Design the hinge pin for the folding arm of a camera drone. It passes through a fork 28 mm wide over its two 2.4 mm cheeks, which have 4 mm holes, and through the arm's two plastic bushes between them, bored 4.01 mm. Full thrust loads it with about 395 N across its length. It must not work loose under rotor vibration, yet a user must be able to take it out to change an arm. The drone is used outdoors, and 800 pins are needed yearly.

The pin is cut at two planes, so the shear is 395 / (2 x 12.4 mm²) = 16 MPa. Strength is easy; wear and straightness matter more. I turn it from 42CrMo4 bar to 3.95 mm and zinc-plate it against rust. A layer of 0.01 mm brings it to 3.97 mm, which slides through the bushes with 0.04 mm of play.

A 7 mm head, 1.2 mm thick, stops it at one cheek. At the other end a groove of 3.2 mm diameter takes a standard E-clip, which vibration does not unscrew and a small screwdriver pulls off. The groove starts 28.1 mm from the head and is 0.05 mm wider than the clip, so the clip leaves 0.15 mm of play and never squeezes the cheeks together. Beyond the groove 1 mm of full diameter backs the clip, and a 0.3 mm chamfer leads the pin through the bushes.

The model, in OpenSCAD:

```openscad
// Fold pin.

$fn = 96;

FITTING_W = 28;
FOLD_PIN = 4;
CLIP = [3.2, 7, 0.6];  // DIN 6799: groove, outside, thickness
PIN_HEAD = 1.2;
PIN_TIP = 1.3;
PIN_PLAY = 0.1;

// The head bears on z = 0; the E-clip's groove lies beyond the grip.
module pin(d, grip) {
    r = d / 2 - 0.015;
    groove = CLIP[0] / 2;
    start = -grip - PIN_PLAY;
    end = start - CLIP[2] - 0.05;

    rotate_extrude()
        polygon([
            [0, PIN_HEAD],
            [0, end - PIN_TIP],
            [r - 0.3, end - PIN_TIP],
            [r, end - PIN_TIP + 0.3],
            [r, end],
            [groove, end],
            [groove, start],
            [r, start],
            [r, 0],
            [d / 2 + 1.5, 0],
            [d / 2 + 1.5, PIN_HEAD - 0.3],
            [d / 2 + 1.2, PIN_HEAD]
        ]);
}

pin(FOLD_PIN, FITTING_W);
```
